In the front half of a power wheelchair this part ties two side beams together, carries the seat column's foot and hinges the footplate. With x from the middle, y behind the steering axes and z above the floor: the beams' flat undersides lie at z 148 with M6 threads at x ±200, y 246, 325 and 404; a deck with M4 threads at (±146, 244), (±146, 406) and (±70, 406) stands on the same level; the column's foot, 180 wide and 119.5 long, is cut level at z 110 about y 292, and presses 1.8 kN down and 1.8 kN forward; the 244 mm wide footplate turns on a 10 mm rod at y 100, z 115, takes 1,200 N at y -30, and its rails, which end at y 160, push up at z 142 behind the rod; when it is folded up by 98°, the rails' top faces, 37 mm from the rod's axis, lean on this part. Stacked 120 × 56 mm circuit boards, a computer and two cable sockets sit on it, spray gets in, and 2,000 are needed a year.

Flange, sump, hinge arms and board posts in one piece call for a die casting at this volume. A380 with 3.5 mm walls fills such a shape.

A 6 mm flange lies under both beams and the deck. Between them a sump goes down to z 92. Ribs in it end at z 110 and take the column's weight. Two 4 mm ribs ahead of the foot stand 5 mm higher and stop its forward push; they end in the sump's front wall.

Two arms, 6.1 mm thick at the hinge, reach forward beside the footplate. Its load is 1,200 N × 130 mm = 156 Nm about the rod. The rails meet the flange's underside about 51 mm behind the rod, with 3.1 kN, so the rod's holes carry 4.3 kN, or 35 MPa in bearing. Three ribs a side cross the arms and lead these forces out toward the beams; a fourth, at y 362, does so for the sump alone.

Posts for the boards are cast on. A valve seat in the sump's floor, at y 345, lets water out. The two ribs across the sump, at y 276 and 308, each have an 8 mm gap at x 0, down to the floor, through which the bays ahead of the valve drain to it. Ribs from wall to wall would dam these bays: water would stand 14.5 mm deep there, 9 mm over the foot of the cable socket in the middle one. The column stands on the ribs' outer ends, and loses no support. Hinge holes and threads are drilled in a jig.

The model, in CadQuery:

```python
"""Centre tub."""

import math
import cadquery as cq


def sin(a):
    return math.sin(math.radians(a))


def cos(a):
    return math.cos(math.radians(a))


def tan(a):
    return math.tan(math.radians(a))


def orbit(r, angle, centre=(0, 0)):
    return centre[0] + r * cos(angle), centre[1] + r * sin(angle)


def rect(u0, u1, v0, v1, r):
    """Corners (u, v, radius) of a rectangle."""
    return [(u0, v0, r), (u1, v0, r), (u1, v1, r), (u0, v1, r)]


def both(half):
    """A symmetric outline from its half at u > 0."""
    return half + [(-c[0], *c[1:]) for c in half[::-1]]


CAST = 3.5
DRAFT = 1.5
CLEAR = {4: 4.5, 6: 6.6}
BEAM_BOTTOM = 148
FOOT_HALF = 122
FOOT_RAIL = 152
COLUMN_LEAN = 23
COLUMN_D = 110
COLUMN_FOOT = (292, 110)
DRAIN_STEM = 5
DRAIN_HOLE = 3
DRAIN_RING = 6
DRIVER_BOARD = (120, 56)
TUB_RIM, TUB_FLANGE, TUB_SCREWS = BEAM_BOTTOM, 6, [(k * 200, y) for k in (1, -1) for y in (246, 325, 404)]
SUMP_PLAN, SUMP_BOTTOM, DECK_SCREWS = (-104, 104, 222, 382, 14), 92, [(k * x, y) for k in (1, -1) for x, y in ((146, 244), (146, 406), (70, 406))]
SUMP_EDGE = 8
FRONT_DRIVERS = (-128, 314)
COMPUTER_AT = (131, 325)
COMPUTER_EARS = [(12, 66), (12, -66)]
BOARD_Z = TUB_RIM + 8
TUB_RIBS, SUMP_DRAIN = (236, 276, 308, 362), 345  # the ribs carry the column and the footplate's arms out to the beams
JOINT_SOCKET_Y = 452
SOCKET_SCREWS = 24
FOOT_HINGE = (100, 115)
FOOT_FOLD = 98
FOOT_ARM = (FOOT_HALF + 0.7, FOOT_HALF + 7.5, FOOT_HINGE[0] - 14, 312, 98)
FOOT_LEDGE = FOOT_HINGE[0] + (FOOT_RAIL - FOOT_HINGE[1] + (TUB_RIM - FOOT_HINGE[1]) * sin(FOOT_FOLD - 90)) / cos(FOOT_FOLD - 90)  # the rails lean on its front edge when folded


def shrunk(corners, d):
    """An anticlockwise outline moved inward by d."""
    out = []
    for i, (x, y, r) in enumerate(corners):
        p, q = corners[i - 1], corners[(i + 1) % len(corners)]
        a = cq.Vector(x - p[0], y - p[1], 0).normalized()
        b = cq.Vector(q[0] - x, q[1] - y, 0).normalized()
        turn = a.cross(b).z
        move = (b - a) * (d / turn)
        out.append((x + move.x, y + move.y, r and max(r - math.copysign(d, turn), min(r, 1))))
    return out


def outline(corners, z):
    """The wire through square corners (x, y, radius) at height z; a corner's fourth number lifts it."""
    points = [cq.Vector(c[0], c[1], z + sum(c[3:])) for c in corners]
    arcs = []
    for i, p in enumerate(points):
        r = corners[i][2]
        a = (points[i - 1] - p).normalized()
        b = (points[(i + 1) % len(points)] - p).normalized()
        arcs.append((p + a * r, p + (a + b) * (r * (1 - math.sqrt(0.5))), p + b * r))
    edges = []
    for i, (start, middle, end) in enumerate(arcs):
        if corners[i][2]:
            edges.append(cq.Edge.makeThreePointArc(start, middle, end))
        edges.append(cq.Edge.makeLine(end, arcs[(i + 1) % len(arcs)][0]))
    return cq.Wire.assembleEdges(edges)


def tub(corners, rim, top, draft=DRAFT):
    """A drafted body from its rim to its top."""
    crown = shrunk(corners, abs(top - rim) * tan(draft))
    return cq.Solid.makeLoft([outline(corners, rim), outline(crown, top)], True)


def rod(at, d, length, draft, up=1):
    """A round bar or pin that starts at a point, and narrows by its draft."""
    return cq.Solid.makeCone(d / 2, d / 2 - length * tan(draft), length, cq.Vector(*at), cq.Vector(0, 0, up))


def sump(inset=0):
    """The drafted sump with its rounded bottom edge; with an inset it is the room inside, which runs past the rim."""
    x0, x1, y0, y1, r = SUMP_PLAN
    rim = TUB_RIM - 1 + (0.5 if inset else 0)
    lean = (rim - SUMP_BOTTOM) * tan(DRAFT)
    high, low = rim + min(inset, 1), SUMP_BOTTOM + inset
    wide = r - inset
    narrow = wide - lean
    blend = SUMP_EDGE - inset
    t = blend / math.hypot(high - low, lean * math.sqrt(2))
    rise, out, flat = t * (high - low), t * lean, blend / math.sqrt(2)
    k = 3 / 7  # fullness of the rounded edge

    def section(x, y, dx, dy):
        """The wall's profile, outward from the centre of a corner."""
        return (
            cq.Workplane(cq.Plane(origin=(x, y, 0), xDir=(dx, dy, 0), normal=(dy, -dx, 0)))
            .moveTo(0, high)
            .lineTo(wide, high)
            .lineTo(narrow + out, low + rise)
            .bezier([(narrow + k * out, low + k * rise), (narrow - k * flat, low), (narrow - flat, low)], includeCurrent=True)
            .lineTo(0, low)
            .close()
        )

    x0, x1, y0, y1 = x0 + r, x1 - r, y0 + r, y1 - r
    body = cq.Workplane("XY", origin=(x0, y0, low)).box(x1 - x0, y1 - y0, high - low, centered=False)
    for place, length in [
        ((x1, y1, 1, 0), y1 - y0),
        ((x0, y1, 0, 1), x1 - x0),
        ((x0, y0, -1, 0), y1 - y0),
        ((x1, y0, 0, -1), x1 - x0),
    ]:
        body = body.union(section(*place).extrude(length))
        body = body.union(section(*place).revolve(90, (0, 0, 0), (0, 1, 0)))
    return body


# A flange that lies under both beams, two arms for the footplate, and a sump whose stepped ribs take the column's foot.
(y, z), floor, reach = COLUMN_FOOT, SUMP_BOTTOM + CAST / 2, COLUMN_D / 2 / cos(COLUMN_LEAN)
x0, x1, y0, y1, low = FOOT_ARM
ledge = [(x0 - 10, 206, 6), (x0 - 10, FOOT_LEDGE, 1), (x1 - 2, FOOT_LEDGE, 0), (x1 - 2, 224, 0)]
flange = tub(both([*ledge, (220, 224, 10), (220, 426, 10), (40, 426, 8), (40, 468, 8)]), TUB_RIM, TUB_RIM - TUB_FLANGE)
piece = cq.Workplane(obj=flange).union(sump()).cut(sump(CAST))

ribs = [tub(rect(*sorted((k * 4, k * 102)), y + j * 16 - 2.2, y + j * 16 + 2.2, 0), floor, z) for j in (1, -1) for k in (1, -1)]  # the gap at x 0 lets every bay drain to the valve
for k in (1, -1):
    ribs += [tub(rect(k * 44 - 2.2, k * 44 + 2.2, a, b, 0), floor, z, draft=1) for a, b in ((220, y - reach + 16), (y + reach - 16, 384))]
    ribs += [tub(rect(k * 44 - 2, k * 44 + 2, a, b, 0), z - 1, z + 5, draft=1) for a, b in ((220, y - reach - 0.2), (y + reach + 2.3, 384))]
    ribs += [tub(rect(*sorted((k * 90.2, k * 104)), y + j * 16 - 1.8, y + j * 16 + 1.8, 0), z - 1, z + 6, draft=1) for j in (1, -1)]
room = sump(CAST * 0.4)
for rib in ribs:
    piece = piece.union(room.intersect(rib))

for k in (1, -1):
    piece = piece.union(tub(rect(*sorted((k * x0, k * x1)), y0, y1, 3), TUB_RIM, low, draft=0.6))
    for v in TUB_RIBS:
        plan = rect(*sorted((k * 101.2, k * 192)), v - 2.2, v + 2.2, 0)
        foot = [(a, b, r, 26 if abs(a) > 150 else 0) for a, b, r in shrunk(plan, 0.6)]
        piece = piece.union(cq.Solid.makeLoft([outline(plan, TUB_RIM - 2), outline(foot, TUB_RIM - 35)], True))

# The seat of a drain valve, cored in the floor
drain = (0, SUMP_DRAIN)
for p, d in [(drain, DRAIN_STEM), *((orbit(DRAIN_RING, a, drain), DRAIN_HOLE) for a in range(45, 360, 90))]:
    piece = piece.cut(rod((*p, SUMP_BOTTOM - 1), d, CAST + 2, -1.5))

# Cast posts
a, b = DRIVER_BOARD[1] / 2 - 4, DRIVER_BOARD[0] / 2 - 4
tub_posts = [(FRONT_DRIVERS[0] + i * a, FRONT_DRIVERS[1] + j * b) for i in (-1, 1) for j in (-1, 1)]
sump_posts = [(k * SOCKET_SCREWS, y) for k in (1, -1)]
for p in tub_posts:
    piece = piece.union(rod((*p, BOARD_Z), 7, BOARD_Z - TUB_RIM + 1, -1.2, up=-1))
for p in sump_posts:
    piece = piece.union(rod((*p, SUMP_BOTTOM + 9), 10, SUMP_BOTTOM + 9 - floor, -1.2, up=-1))

# Cored screw holes
for points, d in ((TUB_SCREWS, CLEAR[6]), (DECK_SCREWS, CLEAR[4])):
    for p in points:
        piece = piece.cut(rod((*p, TUB_RIM - 7), d, 8, -1.5))

# M3 bores in the posts: threads at their major diameter, blind holes with the drill's point
bore = (
    cq.Workplane("XZ")
    .polyline([(0, 1), (1.5, 1), (1.5, -7.5), (1.25, -7.5), (1.25, -10), (0, -10 - 1.25 * tan(31))])
    .close()
    .revolve(360, (0, 0, 0), (0, 1, 0))
)
for p in tub_posts:
    piece = piece.cut(bore.translate((*p, BOARD_Z)))

# M4 threads through the flange and the sump's floor
through = [(COMPUTER_AT[0] + u, COMPUTER_AT[1] + v) for u, v in COMPUTER_EARS] + [(k * SOCKET_SCREWS, JOINT_SOCKET_Y) for k in (1, -1)]
piece = piece.cut(
    cq.Workplane("XY", origin=(0, 0, TUB_RIM - TUB_FLANGE - 1)).pushPoints(through).circle(2).extrude(TUB_FLANGE + 2)
)
piece = piece.cut(cq.Workplane("XY", origin=(0, 0, SUMP_BOTTOM - 1)).pushPoints(sump_posts).circle(2).extrude(11))

# The footplate's hinge
piece = piece.cut(cq.Workplane("YZ").center(*FOOT_HINGE).circle(10.1 / 2).extrude(x1 + 1, both=True))

result = piece
```
